A toy robot carries a sloping face panel ahead of its front rod, and two of these pieces hold it there. Take the peg in the rod's vertical front face as the datum: the panel's seat lies 11.7 mm ahead and 14.1 mm up, facing forward and up at 45°. The rod's peg reaches 7.5 mm in and the panel's peg 4.9 mm. Both are 7.1 mm over their ribs, with a 7.8 mm collar that sinks 0.9 mm into each part. A child who lifts the robot by its face puts about 3 N on each piece, up to 60 mm ahead of the datum. We make 40,000 a year, and our moulds' side slides only run square to the mould.

The two seats face 135° apart, so half of a quarter circle joins them: 10 x 10 mm in section, 18 mm in centreline radius, with 2 mm straight ends. The other half repeats it below, so the piece fits either way up.

It is moulded in ABS. One slide forms the middle socket, and a 5 mm eye runs on through. The end sockets point 45° off the slides' directions, so they are drilled and reamed in a jig: an 8 mm mouth 1 mm deep, then a 7 mm bore.

The arms are cored from one side to 1.2 mm walls, which avoids thick plastic. A solid 4 mm is left at each end, and the reamed bore grips the peg there. The load's moment at the middle socket is 3 x 55 = 165 N mm. The section there has a modulus of about 50 mm³, so the stress is about 3 MPa, which is low for ABS.

The model, in build123d:

```python
"""Bent rod. The slanted sockets in its two ends are drilled and reamed.

The origin is the arc's centre, 23 mm ahead of the rod's front face; x runs back to the rod, y up, z across the robot.
"""

from functools import cache
from math import cos, radians, sin, tan
from build123d import *

UP = (Align.CENTER, Align.CENTER, Align.MIN)
BOTH = (-1, 1)  # the two ways along an axis
GRID = 10
HALF = GRID / 2
DRAFT, FINE_DRAFT = 1, 0.6
BORE = 7
MOUTH, MOUTH_DEEP, MOUTH_DRAFT = 8, 1, 3
LAND_L = 2.8
LAND_TO = 6.4
SOCKET_DEEP = 7.8
BENT_R = 18
BENT_ANGLE = 45
BENT_LEG = 2
BENT_EYE, BENT_WALL, BENT_END_WALL = 5, 1.2, 4
DRILL_POINT = 118


def lean(height, angle=DRAFT):
    """What a drafted wall gives up over this height."""
    return height * tan(radians(angle))


def polygon(points, mode=Mode.ADD):
    """A face through the points, whichever way round they run."""
    turns = sum(a[0] * b[1] - b[0] * a[1] for a, b in zip(points, points[1:] + points[:1]))
    return Polygon(*(points if turns > 0 else points[::-1]), align=None, mode=mode)


def pin(d, start, end):
    with BuildPart() as part:
        with Locations((0, 0, min(start, end))):
            Cylinder(d / 2, abs(end - start), align=UP)
    return part.part


@cache
def kit_socket(deep=SOCKET_DEEP):
    """The kit's hole, into the face at z = 0: a mouth, a drafted lead, and a straight land that grips."""
    r, mouth, flare, end = BORE / 2, MOUTH / 2, lean(MOUTH_DEEP, MOUTH_DRAFT), min(deep, LAND_TO)
    wall = [(mouth + flare, MOUTH_DEEP), (mouth - flare, -MOUTH_DEEP), (r + lean(end - LAND_L - MOUTH_DEEP), -MOUTH_DEEP), (r, LAND_L - end), (r, -end)]
    if deep > LAND_TO:
        wall.append((r - lean(deep - LAND_TO), -deep))
    with BuildPart() as hole:
        with BuildSketch(Plane.XZ):
            polygon([(0, MOUTH_DEEP), *wall, (0, -deep)])
        revolve(axis=Axis.Z)
    return hole.part


def facing(at, way):
    return Plane(origin=at, z_dir=way).location


def bent_end(way):
    """The middle of one end face of the bent rod, and the way it looks."""
    a = radians(BENT_ANGLE)
    out = Vector(-sin(a), way * cos(a))
    return Vector(BENT_R * cos(a), way * BENT_R * sin(a)) + out * BENT_LEG, out


def bent_bar(wall=0.0):
    """One half of the bent rod's outside, or with a wall the room in it, open on the -z side."""
    side, slope, (end, out) = HALF - wall, lean(HALF, FINE_DRAFT), bent_end(1)
    corners = [(side + 2 * slope, -HALF), (side, side)] if wall else [(side - slope, -HALF), (side, 0), (side - slope, HALF)]
    with BuildPart() as bar:
        with BuildSketch(Plane.XZ) as section:
            with Locations((BENT_R, 0)):
                polygon(corners + [(-x, z) for x, z in corners[::-1]])
        revolve(axis=Axis.Z, revolution_arc=BENT_ANGLE)
        extrude(section.sketch.rotate(Axis.Z, BENT_ANGLE), amount=BENT_LEG, dir=out)
        for way in BOTH:
            split(bisect_by=Plane(origin=end, z_dir=out + (0, 0, way * lean(1, FINE_DRAFT))), keep=Keep.BOTTOM)
    return bar.part


def bent_pockets():
    """They core out the two arms from one side."""
    end, out = bent_end(1)
    with BuildPart() as pockets:
        add(bent_bar(BENT_WALL))
        split(bisect_by=Plane(origin=(0, HALF, 0), z_dir=(0, 1, -lean(1))), keep=Keep.TOP)
        split(bisect_by=Plane(origin=end - out * BENT_END_WALL, z_dir=out + (0, 0, lean(1))), keep=Keep.BOTTOM)
        mirror(about=Plane.XZ)
    return pockets.part


def bent_blank():
    """The bent rod as moulded: a quarter circle with a socket and an eye through its middle."""
    with BuildPart() as rod:
        add(bent_bar())
        mirror(about=Plane.XZ)
        add(bent_pockets(), mode=Mode.SUBTRACT)
        with Locations(facing((BENT_R + HALF, 0, 0), (1, 0, 0))):
            add(kit_socket(), mode=Mode.SUBTRACT)
            add(pin(BENT_EYE, 0, -GRID - 1), mode=Mode.SUBTRACT)
    return rod.part


deep, point = BENT_END_WALL + 0.5, (MOUTH - BORE) / 2 / tan(radians(DRILL_POINT / 2))
with BuildPart() as socket:
    with BuildSketch(Plane.XZ):
        polygon([(0, 1), (MOUTH / 2, 1), (MOUTH / 2, -MOUTH_DEEP), (BORE / 2, -MOUTH_DEEP - point), (BORE / 2, -deep), (0, -deep)])
    revolve(axis=Axis.Z)
with BuildPart() as rod:
    add(bent_blank())
    with Locations(*[facing(*bent_end(way)) for way in BOTH]):
        add(socket.part, mode=Mode.SUBTRACT)

result = rod.part
```
